The operator of a low driverless vehicle stands before it and looks down at its controls. They need a sunk seat in the sheet-steel front cover, so that nothing is knocked in passing. The cover leans back 6° and is painted.

Heights are from the floor, widths from the middle:
- The cover's opening: half-width 108 mm at 555 mm, 176 mm at 609 mm, 202 mm at 740 mm, where it runs out into the flat hood.
- A lidar's foot on the hood begins 82 mm behind the cover's face.
- Touchscreen: bezel 203 × 149 mm, cut-out 192 × 138 mm, 30 mm deep.
- Seven control units with 22 mm threads and collars up to 30 mm. One is a stop button with a 40 mm head, which stands 28 mm above the cover plate and must be quick to hit. Three are flat push buttons, 4 mm high, one is a lit button, 10 mm high, and two are switches, 22 mm high, one of them with a key.
- A 2 mm cover plate lies on the seat.

Seams that show must disappear under the paint. The yearly need is 200.

It is a tray of 2 mm DC01, which folds and welds well, made from one laser-cut blank and welded behind the cover's opening.

The floor leans back 23° from upright, so it faces someone who looks down. It starts flush at the opening's lower edge and lies 59 mm behind the cover's face at the top, clear of the lidar's foot.

The floor is 332 mm wide above the knee. That leaves room for two control units on each side of the screen, 131 mm from the middle. Three more, the flat push buttons, stand in a row below it. Holes are 22.3 mm.

The sides splay by 32° to meet the opening, which gives fingers room at the outer buttons. Two small folded gussets close the slanting lower corners. The seams are ground flush before painting.

The stop button and the key switch stand left of the screen, the stop button on top. The row below the screen is too shallow for them: there the floor lies only 6 mm behind the cover's face, so the stop button's head would stand about 28 mm out of the cover and the key switch about 20 mm, and both could be knocked in passing. Left of the screen the floor lies 48 mm deep under the stop button and 31 mm under the switch, so they end 14 mm and 5 mm behind the cover's face. The head has 9.5 mm to the bezel, and a hand reaches it freely from above. The flat push buttons in the low row end flush with the cover's face in their middle, and stand up to 4 mm out at their lower edge, too little to catch on. All seven holes are alike; the program names the unit for each.

The part in build123d (millimetres):

```python
"""Panel well."""

import math
from functools import cache
from build123d import *

HALF_LENGTH = 761
RIM = 2  # the bumper stands this far beyond the covers
NOSE_Y = RIM - HALF_LENGTH
FACE_Y = -706
CAB_TOP = 740
CAB_CHAMFER = 46
COVER_T = 2
COVER_R = 2
NOSE_TOP = 173
LEAN = math.degrees(math.atan2(FACE_Y - NOSE_Y, CAB_TOP - CAB_CHAMFER - NOSE_TOP))
WELL_LOW, WELL_KNEE, WELL_TOP, WELL_XS, WELL_TILT, WELL_SPLAY = 555, 609, CAB_TOP - COVER_T, (108, 166), 23, 32
SCREEN_S = 119
SCREEN_CUT = (192, 138)
BUTTON_HOLE, BUTTON_X, BUTTON_SS, LOW_BUTTON_X, LOW_BUTTON_S = 22.3, 131, (162, 106), 65, 21  # 22 mm control units
BUTTONS = [(0, LOW_BUTTON_S), (LOW_BUTTON_X, LOW_BUTTON_S), (-LOW_BUTTON_X, LOW_BUTTON_S),  # flat push buttons, where the seat is shallow
           (-BUTTON_X, BUTTON_SS[0]), (-BUTTON_X, BUTTON_SS[1]),  # stop button and key switch, sunk behind the cover's face
           (BUTTON_X, BUTTON_SS[1]), (BUTTON_X, BUTTON_SS[0])]  # the other switch and the lit button
SIDES = (-1, 1)
CUT = Mode.SUBTRACT


def face_y(z):
    """The leaning middle facet of the front cover at height z."""
    return NOSE_Y + (z - NOSE_TOP) * math.tan(math.radians(LEAN))


def up_well(z):
    return (z - WELL_LOW) / math.cos(math.radians(WELL_TILT))


WELL = Pos(0, face_y(WELL_LOW), WELL_LOW) * Rot(90 - WELL_TILT, 0, 0)


def mirrored(half):
    """An outline that is symmetric about x = 0, from its right half."""
    return half + [(-p[0], *p[1:]) for p in reversed(half)]


def folded(facets, folds, hollow=False, t=COVER_T, r=COVER_R):
    """Sheet behind the facets that show (corners anticlockwise as seen), bent along folds (facet, facet, from, to); hollow if they are the bends' inside."""
    faces = [Face(Wire.make_polygon(f)) for f in facets]
    normals, bends = [f.normal_at() for f in faces], []
    sign, seen = (-1, r) if hollow else (1, r + t)
    for i, j, a, b in folds:
        a, b, n, m = Vector(a), Vector(b), normals[i] * sign, normals[j] * sign
        half, way = math.radians(n.get_angle(m)) / 2, (b - a).normalized()
        centre = a - (n + m).normalized() * (seen / math.cos(half))
        wall = Face(Wire.make_polygon([centre + n * k + (b - a) * s for k, s in ((r, 0), (r + t, 0), (r + t, 1), (r, 1))]))
        bends.append(Solid.revolve(wall, math.degrees(2 * half), Axis(centre, n.cross(m))))
        for k in (i, j):
            side, a2, b2 = normals[k].cross(way) * (seen * math.tan(half)), a - way * 2 * t, b + way * 2 * t
            faces[k] = max(faces[k].cut(Face(Wire.make_polygon([a2 - side, b2 - side, b2 + side, a2 + side]))).faces(), key=lambda f: f.area)
    plates = [Solid.extrude(f, n * -t) for f, n in zip(faces, normals)]
    add(plates[0].fuse(*plates[1:], *bends, tol=1e-4))


def short_of(a, b, at_a, at_b):
    """The line from a to b, less a length at each end."""
    way = (b - a).normalized()
    return a + way * at_a, b - way * at_b


def well_floor(x, z):
    return (WELL * Pos(x, up_well(z), 0)).position


def well_rim(s, z):
    """Where a splayed side of the panel well meets the back of the front cover."""
    y = face_y(z) + COVER_T / math.cos(math.radians(LEAN))
    return Vector(s * (WELL_XS[1] + (well_floor(0, z).Y - y) * math.tan(math.radians(WELL_SPLAY))), y, z)


@cache
def make_panel_well():
    """A tray with two splayed sides and two small gussets; it is welded behind the front cover's opening, and its seams are ground flush."""
    half = [(WELL_XS[0], WELL_LOW + 0.8), (WELL_XS[1], WELL_KNEE), (WELL_XS[1], WELL_TOP)]
    facets, folds = [[well_floor(x, z) for x, z in mirrored(half)]], []
    for s in SIDES:
        low, knee, top = (well_floor(s * x, z) for x, z in half)
        start, end = short_of(low, knee, 18, 2 * COVER_T)
        rim = well_rim(s, WELL_KNEE)
        toe = short_of(low, knee, 8, 0)[0]
        toe += (rim - toe) * ((start - toe).length ** 2 / (rim - toe).dot(start - toe))
        facets += [[knee, rim, well_rim(s, WELL_TOP), top][::s], [start, toe, short_of(toe, rim, 0, 0.4)[1], short_of(low, knee, 0, 0.4)[1]][::s]]
        folds += [(0, len(facets) - 2, *short_of(knee, top, 2 * COVER_T, 1)), (0, len(facets) - 1, start, end)]
    with BuildPart() as part:
        folded(facets, folds, hollow=True)
        with BuildSketch(Plane(WELL)):
            with Locations((0, SCREEN_S)):
                Rectangle(*SCREEN_CUT)
            with Locations(*BUTTONS):
                Circle(BUTTON_HOLE / 2)
        extrude(amount=-COVER_T, mode=CUT)
    return part.part


result = make_panel_well()
```
